The rods of a powered leg swing on M8 bolts, up to 70° and slowly, for years without grease. In each rod eye sits a plain bush, 18 mm bore and 12 mm long; with a thrust washer on both faces the eye is 18.0 mm thick. Outside it are the two faces that the bolt pulls together, with about 15 kN. They must never pinch the eye, yet it may not wander more than about 0.3 mm. We need the piece between bolt and bush. It carries up to 4.7 kN across the axis, when both drives press the leg on its forward stop at their peak. The joints are open to room air and to wiping with disinfectant. Three per leg, 600 a year.

The piece has two duties: a running surface for the bush, and a spacer that takes the bolt's pull.

As a spacer it is 18.2 mm long, held to ±0.05, so the eye keeps 0.2 mm of end play however tight the bolt is. With 17.94 mm outside and an 8.2 mm bore it has 200 mm² of wall, and 15 kN gives 75 MPa.

As a journal it has 0.06 mm of clearance in the bush. The pressure is at most 4700 / (18 × 12) = 22 MPa, mild for a dry bush at this speed.

Stainless 303 turns well and needs no coating that the bush would wear off or disinfectant would lift. Both ends have 0.3 mm chamfers outside, so the sleeve slides in without cutting the bush's lining.

CAD program (build123d, mm):

```python
"""Pivot sleeve."""

from build123d import *

ROD_BUSH = (18, 20, 12)
SLEEVE_PLAY = 0.06
SLEEVE_BORE = 8.2
GAP = 18.2


def stepped(start, *steps, edge=0.4, bore=False):
    """Points (r, z) along a turned face: steps of (diameter, end), each outer corner chamfered."""
    points, way = [], -1 if bore else 1
    for k, (d, end) in enumerate(steps):
        proud = [j not in range(len(steps)) or way * (d - steps[j][0]) > 2 * edge for j in (k - 1, k + 1)]
        points += [(d / 2 - way * edge, start), (d / 2, start + edge)] if proud[0] else [(d / 2, start)]
        points += [(d / 2, end - edge), (d / 2 - way * edge, end)] if proud[1] else [(d / 2, end)]
        start = end
    return points


def section(outside, inside=None):
    """Half the section of a turned piece, ready to revolve about z."""
    inside = inside or [(0, outside[0][1]), (0, outside[-1][1])]
    with BuildSketch(Plane.XZ) as sketch:
        Polygon(*outside, *inside[::-1], align=None)
    return sketch.sketch


def sleeve_faces(bush, length):
    return stepped(0, (bush[0] - SLEEVE_PLAY, length), edge=0.3)


bush = ROD_BUSH
length = GAP

with BuildPart() as sleeve:
    revolve(section(sleeve_faces(bush, length)), Axis.Z)
    Hole(SLEEVE_BORE / 2)

result = sleeve.part
```
